- Carries a robot's control electronics, about 2.3 kg, and must lift out upward as one unit.
- Datum: the top face and centre of the floor plate in which it sits; x across, y lengthwise.
- Opening in the plate: 216 × 350 mm. M4 threads at x = ±114, y = ±140.
- Below: a battery, top at −40. Above: the deck, at +85.
- Computer: 150 × 90 mm, M4 at 166 × 60.
- Circuit board: 170 × 90 mm, six M3 points: four at 160 × 80, two on its centre line 54 apart.
- Top-hat rail: 200 mm long, M4 90 apart, with units 80 mm deep and 64 high including the rail.
- Motion sensor: 26 × 22 mm, M4 38 apart.
- All units are screwed down from above.
- 100 a year.

The rail's units are 64 mm high and want to sit low, so the tray hangs in the opening like a trough. It is one piece of 2 mm 5052-H32, which bends without cracking: a floor, two walls and two rims.

The rims lie on the plate and reach x = ±119, past the screws. The trough is 210 mm wide and 340 mm long, so it drops in with 3 mm at each side and 5 mm at each end. The walls also stiffen the floor lengthwise, and the ends stay open for leads.

The underside is at −36. Press nuts for the units stand 2 mm below it, and 2 mm remain above the battery. They are fixed in the tray, so every unit is screwed down from above with nobody holding a nut. The nuts take M4 × 6 screws. The rail's base is only 1 mm thick, so its screws end 1 mm below their nuts and 1 mm above the battery; an M4 × 8 would reach the battery and must not be used.

In line from one end lie the computer, the motion sensor, the board and the rail. Together they take 282 mm of the 340, and the rest is room for plugs.

CAD program (CadQuery, mm):

```python
"""Tray. Hangs in the floor plate's opening. The plate's top face, the brief's datum, is at z = 204 here; x and y are the same."""

import cadquery as cq

SIDES = (1, -1)
CLEAR = {3: 3.4, 4: 4.5, 5: 5.5, 6: 6.6, 8: 9}  # clearance holes by screw size
CLINCH_HOLE = {3: 4.2, 4: 5.4, 5: 5, 6: 8.7, 8: 8}  # for the M3 standoff, the M4 and M6 nuts and the M5 and M8 studs
RIM_Z = 204
TRAY_Z, TRAY_T, TRAY_L, TRAY_X, TRAY_RIM_X, TRAY_SCREW = 170, 2, 340, 105, 119, (114, 140)
COMPUTER_Y = -120
COMPUTER_HOLES = (166, 60)
GYRO_AT = (70, -54)
GYRO_SCREW_X = 19
BOARD_Y = 15
BOARD_HOLES = [(80, 40), (-80, 40), (80, -40), (-80, -40), (0, 27), (0, -27)]
RAIL_SCREW_X = 45
TRAY_RAIL_Y = 122


def both(x, y):
    """A place and its three mirror images."""
    return [(i * x, j * y) for j in SIDES for i in SIDES]


def pattern(size, x=0, y=0):
    """The corners of a rectangle about (x, y)."""
    return [(x + u, y + v) for u, v in both(size[0] / 2, size[1] / 2)]


TRAY_NUTS = [*pattern(COMPUTER_HOLES, 0, COMPUTER_Y), *((GYRO_AT[0] + i * GYRO_SCREW_X, GYRO_AT[1]) for i in SIDES), *((i * RAIL_SCREW_X, TRAY_RAIL_Y) for i in SIDES)]
TRAY_SCREWS = both(*TRAY_SCREW)

inner_x, bottom, top = TRAY_X - TRAY_T, TRAY_Z - TRAY_T, RIM_Z + TRAY_T
section = [
    (-TRAY_RIM_X, top),
    (-inner_x, top),
    (-inner_x, TRAY_Z),
    (inner_x, TRAY_Z),
    (inner_x, top),
    (TRAY_RIM_X, top),
    (TRAY_RIM_X, RIM_Z),
    (TRAY_X, RIM_Z),
    (TRAY_X, bottom),
    (-TRAY_X, bottom),
    (-TRAY_X, RIM_Z),
    (-TRAY_RIM_X, RIM_Z),
]
tray = cq.Workplane("XZ").polyline(section).close().extrude(TRAY_L / 2, both=True)

# The bends: the inside radius is the sheet's thickness
tray = (
    tray.edges("|Y")
    .filter(lambda e: abs(e.Center().x) < TRAY_X + 1 and TRAY_Z - 1 < e.Center().z < RIM_Z + 1)
    .fillet(TRAY_T)
)
tray = (
    tray.edges("|Y")
    .filter(lambda e: abs(e.Center().x) < TRAY_X + 1 and not TRAY_Z - 1 < e.Center().z < RIM_Z + 1)
    .fillet(2 * TRAY_T)
)

tray = (
    tray.copyWorkplane(cq.Workplane("XY", origin=(0, 0, top)))
    .pushPoints(TRAY_SCREWS)
    .hole(CLEAR[4])
    .pushPoints(TRAY_NUTS)
    .hole(CLINCH_HOLE[4])
    .pushPoints([(x, BOARD_Y + y) for x, y in BOARD_HOLES])
    .hole(CLINCH_HOLE[3])
)

result = tray
```
